A table's top frame has to be screwed to four legs of 50 x 50 x 4 mm square tube, and this part makes the joint at the head of each leg. Above it lies a tapped block, 96 x 50 mm, with two M10 threads 76 mm apart, centred on the leg. The screws come from below, beside the leg, and have 16 mm heads; the outer one also clamps a 3 mm bracket under a 20 mm washer. A 28 mm round tail passes down through the joint into the leg, its axis 5 mm off the leg's centre across the line of the screws. The joint carries up to 1.9 kN downward. Frames are welded, so the holes must forgive about half a millimetre. Yearly need: 600.

A flat plate of 6 mm S235 does this, laser cut and welded to the leg's end. It is 96 x 50 mm, the same outline as the block above, so the load passes straight through it into the tube's walls, at under 3 MPa.

The screw holes lie 38 mm from the centre. A 16 mm head then starts 30 mm out and leaves 5 mm to the tube's face for the weld; the 20 mm washer leaves 3 mm. The holes are 11 mm, which gives an M10 screw half a millimetre each way, and they are drilled after welding so that heat doesn't shift them.

The middle hole is 42 mm, as wide as the inside of the tube. The tail reaches 5 + 14 = 19 mm from the centre, so 2 mm stay free at the nearest point.

The part in CadQuery (millimetres):

```python
"""Head plate."""

import cadquery as cq

TUBE = 50
TUBE_WALL = 4
FLANGE_L = 96
FLANGE_T = 6
BOLT_HOLE = 11
BOLT_PITCH = 76
LEG_BORE = TUBE - 2 * TUBE_WALL

result = (
    cq.Workplane("XY")
    .rect(FLANGE_L, TUBE)
    .pushPoints([(-BOLT_PITCH / 2, 0), (BOLT_PITCH / 2, 0)])
    .circle(BOLT_HOLE / 2)
    .pushPoints([(0, 0)])
    .circle(LEG_BORE / 2)
    .extrude(FLANGE_T)
)
```
